- The lower half of an arm's shoulder fork. It takes the turning of an upright servo to the shoulder ahead.
- Datum: the swing axis, and the downward face of the servo's horn.
- Horn: 26 mm across, four M2.5 threads on an 18 mm circle, set at 45° to the arm. A central screw head, 5.7 mm across and 1.7 mm high, stands below the face.
- Shoulder: an upright plate whose front face is 46 mm ahead of the axis. It has two M3 threads 20.5 mm above the datum, 2 and 10 mm right of the axis.
- The fork's upper half starts 31 mm above the datum on the same plate.
- Loads: 1 N m of servo torque at stall, and about 28 N in the plane of the horn from the arm's tilting moment.
- 20 a year.

Two faces at right angles have to be joined, so one fold in sheet does it. I use 2.5 mm 5052, laser-cut.

The flat half lies under the horn. It is 28 mm wide with a round end of 14 mm radius, which covers the 26 mm horn. Four 2.9 mm holes take the M2.5 screws; at stall each carries 1 / (4 × 0.009) = 28 N. A 7 mm hole in the middle clears the servo's central screw, so that can be tightened with the bracket on.

The upright half lies on the front of the shoulder's plate, with two 3.4 mm holes for its threads. It ends 30 mm above the datum and leaves 1 mm to the fork's upper half, so the two never touch and each can seat on its own face. The fold has a 2.5 mm inner radius, equal to the sheet. The piece is tumbled and anodised black.

The part in CadQuery (millimetres):

```python
"""Horn bracket. From the swing axis x runs ahead and y to the left; the horn's downward face is at z = -21."""

import math
import cadquery as cq

CLEAR = {2: 2.4, 2.5: 2.9, 3: 3.4, 4: 4.5, 5: 5.5}
SHEET = 2
LIFT_AT = (31.5, -2, -1.5)
HORN_PCD = 18
FORK_T = 2.5
FORK_WIDTH = 28
FORK_BOTTOM = -23.5
FORK_SCREW_Y = (-10, -2)
FORK_SCREW_X = (1, 21)
CRADLE_WEB = 12.5
FORK_WEB = LIFT_AT[0] + CRADLE_WEB + SHEET


def polar(radius, angle, centre=(0, 0)):
    return centre[0] + radius * math.cos(math.radians(angle)), centre[1] + radius * math.sin(math.radians(angle))


FORK_SCREWS = [(y, LIFT_AT[2] + FORK_SCREW_X[0]) for y in FORK_SCREW_Y]

half, root, heel = FORK_WIDTH / 2, FORK_WEB - FORK_T, FORK_BOTTOM + 2 * FORK_T
split = LIFT_AT[2] + sum(FORK_SCREW_X) / 2 - 0.5

# The cheek, round about the swing axis
cheek = (
    cq.Workplane("XY", origin=(0, 0, FORK_BOTTOM))
    .moveTo(root, -half)
    .lineTo(root, half)
    .lineTo(0, half)
    .threePointArc((-half, 0), (0, -half))
    .close()
    .extrude(FORK_T)
)

# The bend and the flange for the shoulder's plate
flange = (
    cq.Workplane("XZ")
    .moveTo(root, FORK_BOTTOM)
    .threePointArc(polar(2 * FORK_T, -45, (root, heel)), (FORK_WEB + FORK_T, heel))
    .lineTo(FORK_WEB + FORK_T, split)
    .lineTo(FORK_WEB, split)
    .lineTo(FORK_WEB, heel)
    .threePointArc(polar(FORK_T, -45, (root, heel)), (root, FORK_BOTTOM + FORK_T))
    .close()
    .extrude(half, both=True)
    .edges("|X")
    .fillet(2)
)

horn_holes = (
    cq.Workplane("XY", origin=(0, 0, FORK_BOTTOM))
    .circle(7 / 2)
    .extrude(FORK_T)
    .polarArray(HORN_PCD / 2, 45, 360, 4)
    .circle(CLEAR[2.5] / 2)
    .extrude(FORK_T)
)
web_holes = (
    cq.Workplane("YZ", origin=(FORK_WEB, 0, 0))
    .pushPoints(FORK_SCREWS)
    .circle(CLEAR[3] / 2)
    .extrude(FORK_T)
)

result = cheek.union(flange).cut(horn_holes).cut(web_holes)
```
